Design the piston of a nine-piston pump that runs at 2,200 rpm and 250 bar: it slides in a 19 mm iron bore, 56 mm deep, and its outer end is a ball held in a bronze slipper, which tilts up to 18° to the bore. With the ball's centre as datum, the bore's mouth lies between 8 and 32 mm below it over the stroke; the slipper's socket has a radius of 7 mm, and its lip closes round the ball to 3 mm below the centre. The piston carries 7.1 kN along its axis and 2.3 kN sideways at the ball, and must feed oil to a 1.5 mm drilling on the slipper's axis at every tilt; 27,000 are needed a year.

The side load wants a long skirt, and the bore's floor limits it. Ending 62 mm below the ball's centre, the skirt keeps 30 mm in the bore at the outer end of the stroke and stops 2 mm short of the floor at the inner end. It is ground 0.03 mm under the bore, so an oil film seals it.

The neck is 9 mm across, which lets the slipper's lip swing 18°. There, 6.2 mm below the centre, thrust gives 117 MPa and bending 199, together 316. Case-hardened 16MnCr5 takes that, with a hard skin for skirt and ball. A 2 mm fillet joins neck and ball.

An 11 mm hole, 44 mm deep, removes about 33 g that would otherwise be thrown back and forth. From it a 2 mm drilling runs through the ball. At full tilt the slipper's drilling has moved 2.2 mm aside, so a flat 3.8 mm wide on the ball keeps the two joined.

The part in build123d (millimetres):

```python
"""Piston."""

import math
from build123d import *

PLAY = 0.03
BORE = 19
BALL_R, PISTON_NECK_R, PISTON_L = 7, 4.5, 62
FLIP = Rot(180, 0, 0)


def polar(r, angle):
    return r * math.cos(math.radians(angle)), r * math.sin(math.radians(angle))


def on_ball(r, z):
    return math.sqrt(r * r - z * z), z


def turned(profile):
    """A closed profile of (r, z) about z; a third number is the radius of the arc that ends there."""
    with BuildPart() as piece:
        with BuildSketch(Plane.XZ):
            with BuildLine():
                for a, b in zip(profile, profile[1:] + profile[:1]):
                    RadiusArc(a[:2], b[:2], b[2]) if len(b) > 2 else Line(a[:2], b)
            make_face()
        revolve(axis=Axis.Z)
    return piece.part


def cut(places, steps, point=False, clear=0, lead=0):
    """Stepped holes of (diameter, depth), down from each place; clear carries the mouth outward, and lead chamfers it."""
    profile, z = [(0, clear), *[(steps[0][0] / 2 + lead, 0)] * bool(lead)], clear - lead
    for d, depth in steps:
        profile += [(d / 2, z), (d / 2, -depth)]
        z = -depth
    tool = turned(profile + [(0, z - point * d / 2 * math.tan(math.radians(20)))])
    with Locations(*places):
        add(tool, mode=Mode.SUBTRACT)


PISTON_HOLLOW, PISTON_WAY, NECK_FILLET = (11, 44), 2, 2


def piston_profile(stock=0):
    r, ball, neck = (BORE - PLAY) / 2 + stock, BALL_R - PLAY + stock, PISTON_NECK_R
    top = math.sqrt(BALL_R**2 - 2**2)
    waist = Vector(neck + NECK_FILLET, -math.sqrt((ball + NECK_FILLET) ** 2 - (neck + NECK_FILLET) ** 2))
    join, leave = waist * ball / (ball + NECK_FILLET), waist + polar(NECK_FILLET, 230)
    return [(0, top), on_ball(ball, top), (join.X, join.Y, ball), (leave.X, leave.Y, -NECK_FILLET), (r - 1.5, -10), (r, -12), (r, 0.6 - PISTON_L), (r - 0.6, -PISTON_L), (0, -PISTON_L)]


with BuildPart() as piston:
    add(turned(piston_profile()))
    cut([Pos(0, 0, -PISTON_L) * FLIP], [PISTON_HOLLOW], point=True)
    Cylinder(PISTON_WAY / 2, PISTON_L, mode=Mode.SUBTRACT)

result = piston.part
```
